A scissor lift for 1,000 kg racks has, on each side, a middle link that crosses between two outer ones. Design the outer link; each robot needs four, so 4,000 a year.

Along the link, from its midpoint, the end pins lie at ±85 mm and the crossing pin at 0. The end pins are 20 mm in diameter and the crossing pin 25 mm, all hardened. At its ends the link sits beside a tongue, with 10.2 mm between tongue and retaining washer. The middle link is 15 mm thick, and its near face is 12.5 mm from that washer.

The lift turns the link from 25 to 51 degrees and back, slowly, many times an hour, without regreasing. In a lift the lower pin bears up to 8.2 kN. The worst case is the drive running onto the upper stop at its current limit. It puts 13 kN on that pin and 13 kN of compression between it and the crossing, with 215 N m of bending at the crossing.

The 10.2 mm gap makes this a 10 mm link. Hot-rolled plate is not flat or exact enough to run in it, so I laser-cut 12 mm S355 and face both sides.

Bending peaks at the crossing, where the largest hole is, so the link swells there to 56 mm from 38 mm at the ends. Around a 28 mm bore that leaves a section modulus of 4,570 mm³ and an area of 280 mm². Bending gives 47 MPa and compression 46 MPa, together 93 MPa against a yield of 355 MPa.

PTFE-lined bushes run without grease. They are pressed into 23 mm bores at the ends and the 28 mm bore in the middle, each with a small lead-in on one face. The lower bush carries 8,200 / (20 × 10) = 41 MPa at slow swing, and 65 MPa at the stop. The eyes keep 7.5 mm of wall round it. Blends of 20 mm radius join the wide middle to the ends.

The part in FreeCAD (millimetres):

```python
"""Twin link."""

import FreeCAD as App
import Part
from FreeCAD import Vector

LINK_L = 170
LINK_EYE = 38
BUSH_D = 23
CENTRE_BUSH_D = 28
TWIN_T = 10


def holes(d, z0, z1, at=((0, 0),)):
    return [Part.makeCylinder(d / 2, z1 - z0, Vector(x, y, z0)) for x, y in at]


def countersinks(d, z, at=((0, 0),)):
    return [Part.makeCone(d / 4, d / 2, d / 4, Vector(x, y, z - d / 4)) for x, y in at]


LINK_HOLES = [(-LINK_L / 2, 0), (LINK_L / 2, 0)]
thickness = TWIN_T

x, r = LINK_L / 2, LINK_EYE / 2
lower = Part.makePolygon([Vector(-x, -r, 0), Vector(-56, -r, 0), Vector(-30, -28, 0),
                          Vector(30, -28, 0), Vector(56, -r, 0), Vector(x, -r, 0)])
right = Part.Arc(Vector(x, -r, 0), Vector(x + r, 0, 0), Vector(x, r, 0)).toShape()
upper = Part.makePolygon([Vector(x, r, 0), Vector(56, r, 0), Vector(30, 28, 0),
                          Vector(-30, 28, 0), Vector(-56, r, 0), Vector(-x, r, 0)])
left = Part.Arc(Vector(-x, r, 0), Vector(-x - r, 0, 0), Vector(-x, -r, 0)).toShape()
profile = Part.Wire(lower.Edges + [right] + upper.Edges + [left])
link = Part.Face(profile).extrude(Vector(0, 0, thickness))

corners = [e for e in link.Edges
           if abs(e.CenterOfMass.z - thickness / 2) < 0.01 and abs(e.CenterOfMass.x) < 60]
link = link.makeFillet(20, corners)

cutters = holes(BUSH_D, 0, thickness, LINK_HOLES)
cutters += countersinks(BUSH_D + 1, thickness, LINK_HOLES)
cutters += holes(CENTRE_BUSH_D, 0, thickness)
cutters += countersinks(CENTRE_BUSH_D + 1, thickness)
for cutter in cutters:
    link = link.cut(cutter)

result = link.removeSplitter()
Part.show(result)
```
